- Top plate of a moving carriage; a catheter cartridge sits on it and is lifted off by hand.
- Datum: x from the cartridge's front face, y from its middle.
- Rests on two walls with M3 threads at x 17 and 84, y ±26.5.
- Four fingers, 4 wide and 5 long, stand up through it at y ±5.5 and ±16.5 and travel ±11 about x 57. They end 15 above its top.
- The cartridge's bed reaches ahead of its front face and covers x −16 to 100, 58 wide. It has holes for 3 mm pins at (28, 23.5) and (68, −23.5), and an M3 thumb screw at (−12, −25).
- Wires and feed push the cartridge along x with up to 310 N.
- Two circuit boards below, together x 22 to 78 and y ±42, must stay dry when salt water drips.
- At the ends of the carriage's travel, fixed housing edges stand at x −26 and 111; its rubber buffers let it run up to 3.8 further.
- 20 a year.

Everything on this plate is about position: pins, slots and screw holes have to agree, so they are milled in one clamping from 6061.

Four slots, 36 × 4.5 mm, let the fingers through with 0.25 mm at each side; 6.5 mm of metal stays between them. The two locating pins are pressed into 2.97 mm holes. They stand 21 mm out of the plate, 6 mm above the fingers, so the cartridge is guided before it meets a finger. The pins share 310 N, and over 5 mm of depth that is 155 / 15 = 10 MPa on average. The cartridge bears on them 2.6 mm above the plate, 5.1 mm from the middle of the hole's depth, so at the hole's mouth it is 10.3 + 155 × 5.1 / 12.5 = 74 MPa; 6061-T6 yields at about 275 MPa. The same 5 mm give the thumb screw a full thread.

The plate is 62 mm wide, but between x 18 and 82 it widens to 88 mm. There it overhangs the boards by 4 mm at the ends and 2 mm at the sides, and sheds drips. The finger slots are covered only while the cartridge is on; with it off, water can fall through them onto the boards, so the plate alone doesn't keep them dry. A cap must go on whenever the cartridge is off, and the cartridge's designer is asked for one with each plate: 116 × 58 mm like the cartridge, and hollow for 22 mm to clear the pins. The change itself is made with the supply off, but salt water on a board is still there when it comes on again. So cartridge and plate are wiped dry before the cartridge is lifted; the cap goes on before the wet catheter is drawn out of its sheath, and comes off only when the next one is in. The plate's four screws are countersunk, because the cartridge lies flat on top.

The part in CadQuery (millimetres):

```python
"""Deck."""

import cadquery as cq

FRAME_HALF = 31
MOTOR_WALL_X = 14
MOTOR_WALL_T = 6
NUT_WALL_X = 80
NUT_WALL_T = 8
DECK_X, DECK_T, DECK_SCREW_Y = (-16, 107), 5, 26.5  # its end stays short of the housing's edge, even with the carriage in its buffer
EAVES_X, EAVES_Y = (18, 82), 44  # here the deck roofs the boards against drips
DECK_SCREWS = [(x, s * DECK_SCREW_Y) for x in (MOTOR_WALL_X + MOTOR_WALL_T / 2, NUT_WALL_X + NUT_WALL_T / 2) for s in (-1, 1)]
LANE_PITCH = 11
FINGER_X = 57
LANES = [(k - 1.5) * LANE_PITCH for k in range(4)]  # y of the four fingers
FINGER_W = 4
FINGER_SLOT_L, FINGER_PLAY = 36, 0.5
CARTRIDGE_L = 100
FRONT_T = 4
REAR_T = 8
SIDE_L = CARTRIDGE_L - FRONT_T - REAR_T
THUMB_AT = (-12, -25)
PILOT_PIN_AT = (-20, 23.5)
MOUNT_PINS = [(FRONT_T + SIDE_L / 2 + s * PILOT_PIN_AT[0], s * PILOT_PIN_AT[1]) for s in (1, -1)]
CLEAR = {1.6: 1.8, 2: 2.4, 3: 3.4, 4: 4.5}
SUNK_HEAD = 6.72  # ISO 10642 M3
LEAD_IN = 0.3
PIN_PRESS = 0.03

eaves = (
    cq.Workplane("XY")
    .moveTo(sum(EAVES_X) / 2, 0)
    .rect(EAVES_X[1] - EAVES_X[0], 2 * EAVES_Y)
    .extrude(-DECK_T)
)
inner_corners = cq.selectors.BoxSelector(
    (EAVES_X[0] - 1, -FRAME_HALF - 1, -DECK_T), (EAVES_X[1] + 1, FRAME_HALF + 1, 0)
)

deck = (
    cq.Workplane("XY")
    .moveTo(sum(DECK_X) / 2, 0)
    .rect(DECK_X[1] - DECK_X[0], 2 * FRAME_HALF)
    .extrude(-DECK_T)
    .union(eaves)
    .edges("|Z and (<X or >X or <Y or >Y)")
    .fillet(4)
    .edges("|Z")
    .edges(inner_corners)
    .fillet(5.5)
)

deck = (
    deck.pushPoints([(FINGER_X, y) for y in LANES])
    .slot2D(FINGER_SLOT_L, FINGER_W + FINGER_PLAY)
    .cutThruAll()
    .pushPoints(DECK_SCREWS)
    .cskHole(CLEAR[3], SUNK_HEAD, 90)
    .pushPoints([THUMB_AT])
    .hole(3)
    .pushPoints(MOUNT_PINS)
    .cskHole(3 - PIN_PRESS, 3 - PIN_PRESS + 2 * LEAD_IN, 90)
)

result = deck
```
